Release air for a vacuum gripper passes a sprung ball valve, which keeps vacuum from leaking down the idle line. The seat for that ball is wanted.

1. The ball is 4 mm; a spring presses it on the seat's inner end with 0.9 N.
2. It must stay shut against a full vacuum of 0.1 MPa behind it, and open well below the lowest supply of 0.3 MPa.
3. The seat goes into an aluminium block: a 5 mm reamed hole, 3.6 mm deep, in the flat floor of an 8.8 mm hole. The ball's seat edge must lie 3 mm below that floor.
4. A fitting's bolt ends 5.5 mm above the floor.
5. Supply air of up to 0.7 MPa pushes the seat inward; it may not move.
6. 400 a year.

The opening pressure is spring force over seat area, so the bore decides it. At 2.5 mm the area is 4.9 mm² and 0.9 N yields at 0.18 MPa. A 2 mm bore would need 0.29 MPa, too near the lowest supply; 3.5 mm would open at 0.09 MPa and leak under full vacuum.

I turn it from brass C360, with the seat's edge and the shank cut in one chucking so that they run true. The ball closes on the sharp inner edge of the bore, with no separate seal.

The shank is 5.03 mm in the 5 mm hole: a press fit that holds and seals. It is 3 mm long, which puts the edge where the ball needs it. An 8 mm flange, 1 mm thick, lands on the floor of the wider hole. It sets the depth and stops supply pressure from driving the seat in. A 0.3 mm chamfer starts the shank.

The model, in build123d:

```python
"""Check seat."""

from build123d import *

LEAD = 0.3
CHECK_SEAT = 2.5
CHECK_BORE = 5
CHECK_FLANGE_D, CHECK_FLANGE_T, CHECK_SHANK_L, CHECK_PRESS = 8, 1, 3, 0.03


def half_section(points):
    """The face that is revolved about z, from (diameter, z) corners."""
    with BuildSketch(Plane.XZ) as section:
        with BuildLine():
            Polyline([(d / 2, z) for d, z in points], close=True)
        make_face()
    return section.sketch


def check_seat_outside():
    shank = CHECK_BORE + CHECK_PRESS
    return [(CHECK_FLANGE_D, CHECK_FLANGE_T), (CHECK_FLANGE_D, 0), (shank, 0), (shank, LEAD - CHECK_SHANK_L), (shank - 2 * LEAD, -CHECK_SHANK_L)]


with BuildPart() as seat:
    revolve(half_section([(CHECK_SEAT, CHECK_FLANGE_T), *check_seat_outside(), (CHECK_SEAT, -CHECK_SHANK_L)]), Axis.Z)

result = seat.part
```
